This plate is the spine of a heated glue barrel and hangs it on a robot's vertical slide. The head must also be mountable 35 mm higher, without new parts.

Datum: bottom middle of the face towards the barrel. The barrel's sleeve is 88 mm across, its axis 47 mm ahead. The lower ring is 100 mm wide and 30 mm high with a flat back, and has M5 threads at ±35 mm, 15 mm up. The upper ring's underside is at 198 mm; it has 4.5 mm holes at ±30 mm, 4 mm behind the datum face.

The slide behind is flat. It has M4 threads at ±48 mm, at 85, 120, 155 and 190 mm, and 5 mm dowels on the centre line at 65 and 170 mm that stand out 8 mm. The screws to the slide must be reached from the front with the barrel in place.

The head weighs 50 N, and the rings reach about 55 °C. The plate is visible. We need 300 a year.

Access decides the width. The slide's threads at ±48 mm lie outside the 88 mm sleeve, so a key passes beside it. The counterbores reach to 51.75 mm, and 106 mm of width leaves a rim of 1.25 mm.

The plate is milled aluminium, 8 mm thick and 198 mm high, so the upper ring rests on its top edge. Two M4 threads, 12 mm deep, go into that edge. The lower ring's screws enter from the back, sunk 5.2 mm, because the slide must lie flat against it. Screws to the slide are sunk 4 mm from the front.

For the higher position I repeat the two dowel holes 35 mm lower, at 30 and 135 mm. Since the screw rows are also 35 mm apart, the plate moves up by one row and still has three rows of screws. But the slide's lower dowel then sits in the hole at 30 mm, and the lower ring's back covers half of that hole. A dowel that stands out 8 mm ends level with the ring, with nothing to spare: any prouder, and it holds the plate off the slide. So I ask the slide's designer to fit 5 x 14 mm dowels from the start, both pressed in until 7 mm stands out. That leaves 1 mm before the ring, and 7 mm of each dowel still sits in the plate.

The bottom corners are cut by 3 mm, down to the lower ring's width. Anodising protects the visible faces.

The model, in build123d:

```python
"""Back plate. The origin is on the barrel's axis, level with the plate's bottom; y runs back, so the brief's datum is at y = 47."""

import itertools
import math
from build123d import *

UP = (0, 0, 1)
FRONT = (0, -1, 0)
BACK = (0, 1, 0)


def pair(half, middle=0):
    return (middle - half, middle + half)


def row(middle, pitch, count):
    return [middle + (k - (count - 1) / 2) * pitch for k in range(count)]


def spots(way, x, y, z):
    """A place at each x, y and z given, on a face that looks the way named."""
    values = [v if isinstance(v, (tuple, list)) else [v] for v in (x, y, z)]
    return [Location(Plane(point, z_dir=way)) for point in itertools.product(*values)]


def lifted(places, height):
    return [at * Pos(0, 0, height) for at in places]


def turned_over(places):
    return [at * Rot(180, 0, 0) for at in places]


def spread(frames, places):
    return [frame * at for frame in frames for at in places]


PITCH = {3: 0.5, 4: 0.7, 5: 0.8, 6: 1, 8: 1.25, 10: 1.5}  # ISO 261, coarse
CLEAR = {3: 3.4, 4: 4.5, 5: 5.5, 6: 6.6, 8: 9, 10: 11}  # ISO 273, medium
COUNTERBORE = {3: 6, 4: 7.5, 5: 9.5, 6: 11}
SLIP, PIN_SPARE = 0.02, 1.5  # a dowel's play in the piece that comes off, and the room under its end in a blind hole
DOWEL_D = 5
HEAD_PIN = (DOWEL_D, 14, 7)  # asked of the slide: diameter, length, and how much stands out, 1 mm short of the lower ring
TOOL_T = 8
PLATE_Y = 47
BACK_W = 106
BACK_H = 198
HEAD_SCREW_X, HEAD_SCREW_PITCH = 48, 35
HEAD_SCREW_Z = row(137.5, HEAD_SCREW_PITCH, 4)
RING_D = 100
RING_H = 30
HEAD_HOLES = spots(FRONT, pair(HEAD_SCREW_X), PLATE_Y + TOOL_T, HEAD_SCREW_Z[::-1])
RING_HOLES = spots(BACK, pair(35), PLATE_Y, RING_H / 2)
TOP_RING_HOLES = spots(UP, pair(30), PLATE_Y + TOOL_T / 2, BACK_H)
HEAD_PINS = spots(FRONT, 0, PLATE_Y + TOOL_T, (65, 170))


def slab(x, y, z, mode=Mode.ADD):
    """A block between two values of each coordinate."""
    with Locations(Pos(*[sum(span) / 2 for span in (x, y, z)])):
        Box(*[abs(b - a) for a, b in (x, y, z)], mode=mode)


def turned(profile, mode=Mode.ADD, places=(Pos(),)):
    """A body of revolution about z, from its outline as (diameter, z)."""
    with BuildPart() as body:
        with BuildSketch(Plane.XZ):
            Polygon(*[(d / 2, z) for d, z in profile], align=None)
        revolve()
    with Locations(*places):
        add(body.part, mode=mode)


def bored(places, d, depth, lead_in=0):
    """Holes with a flat floor, or right through, into the face."""
    mouth = [(d + 2 * lead_in, 0), (d, -lead_in)] if lead_in else [(d, 0)]
    turned([(0, 0), *mouth, (d, -depth), (0, -depth)], Mode.SUBTRACT, places)


def drilled(places, d, depth):
    """Blind holes that end in the drill's point."""
    turned([(0, 0), (d, 0), (d, -depth), (0, -depth - d / 2 / math.tan(math.radians(59)))], Mode.SUBTRACT, places)


def tapped(places, d, depth):
    """Blind threads, drilled three pitches deeper."""
    drilled(places, round(d - PITCH[d], 1), depth + 3 * PITCH[d])
    bored(places, d, depth)


def cleared(places, thread, thickness, sink=0):
    """Clearance holes through the piece that lies on these threads, counterbored by sink."""
    bored(lifted(places, thickness), CLEAR[thread], thickness)
    if sink:
        bored(lifted(places, thickness), COUNTERBORE[thread], sink)


def located(places, pin, through=0):
    """Reamed holes that slide onto these dowels: blind, or through the thickness given."""
    d, _, out = pin
    bored(turned_over(places), d + SLIP, through) if through else drilled(turned_over(places), d + SLIP, out + PIN_SPARE)


with BuildPart() as plate:
    slab(pair(BACK_W / 2), (PLATE_Y, PLATE_Y + TOOL_T), (0, BACK_H))
    chamfer(plate.edges().filter_by(Axis.Y).group_by(Axis.Z)[0], (BACK_W - RING_D) / 2)
    cleared(HEAD_HOLES, 4, TOOL_T, 4)
    located(HEAD_PINS + spread([Pos(0, 0, -HEAD_SCREW_PITCH)], HEAD_PINS), HEAD_PIN, TOOL_T)
    cleared(RING_HOLES, 5, TOOL_T, 5.2)
    tapped(TOP_RING_HOLES, 4, 12)

result = plate.part
```
